- Crossbeam of a sliding jaw carrier, through which an air cylinder moves the jaw.
- It spans two steel arm tubes, 80 mm high, whose inner faces are 510 mm apart. Datum: midway between them, at their mid-height.
- The cylinder's axis is 70 mm to one side. Its M16 rod passes through the beam to a floating coupling behind it, which has a 56 mm square flange with four M5 holes at 42 mm pitch and floats by 1.5 mm each way.
- A 25 mm square lug for a centring link sits on the cylinder's side, 50 mm to the other side of the datum. The link pulls at its lower end, 67.5 mm below the datum.
- Load: 1,680 N from the cylinder and, at worst, as much again from the link, both the same way.
- Two million grips. 80 a year.

An open channel suits best: its web takes the coupling, and a spanner still reaches the nut behind, which a closed tube would hide.

The section is 80 × 45 × 4 mm. Its height equals the arms', so both flanges meet the tubes at their rounded corners, where the welds fill the gap, and the 72 mm between them takes the 56 mm coupling.

With its ends taken as free to turn, the two forces bend the beam with 323 N·m at the cylinder. Less the rod's hole, the section modulus is 3,830 mm³, so the flange edges see 84 MPa there.

The link's low pull also twists the open section, with 1,680 N × 67.5 mm = 113 N·m. The flanges take this by bending opposite ways, which adds about 90 MPa at the lower one's edge beside the lug. With the 81 MPa of plain bending there, that edge sees 171 MPa at worst, under the 235 MPa at which S235 yields. A grip without the link's pull bends the beam with 198 N·m, or 52 MPa.

The rod's hole is 24 mm, 4 mm clear of the thread all round and so more than the coupling's float. Four M5 threads are tapped straight into the web.

Sawn S235 channel, 510 mm long, needs only drilling and tapping.

CAD program (CadQuery, mm):

```python
"""Carrier yoke."""

import cadquery as cq

CARRIER_X = -125
ARM_AT = 285
ARM_SECTION = (60, 80)
YOKE_SECTION = (80, 45)
YOKE_WALL = 4
RAM_X = -55
COUPLING_SCREWS = 42

YOKE_L = 2 * ARM_AT - ARM_SECTION[0]

yoke = (
    cq.Workplane("XY")
    .box(YOKE_L, *YOKE_SECTION, centered=(True, True, False))
    .cut(
        cq.Workplane("XY", origin=(0, 0, YOKE_WALL))
        .box(YOKE_L, YOKE_SECTION[0] - 2 * YOKE_WALL, YOKE_SECTION[1], centered=(True, True, False))
    )
    .faces("<Z")
    .workplane(origin=(RAM_X - CARRIER_X, 0, 0))
    .hole(24)
    .faces("<Z")
    .workplane(origin=(RAM_X - CARRIER_X, 0, 0))
    .rarray(COUPLING_SCREWS, COUPLING_SCREWS, 2, 2)
    .hole(5)
)

result = yoke
```
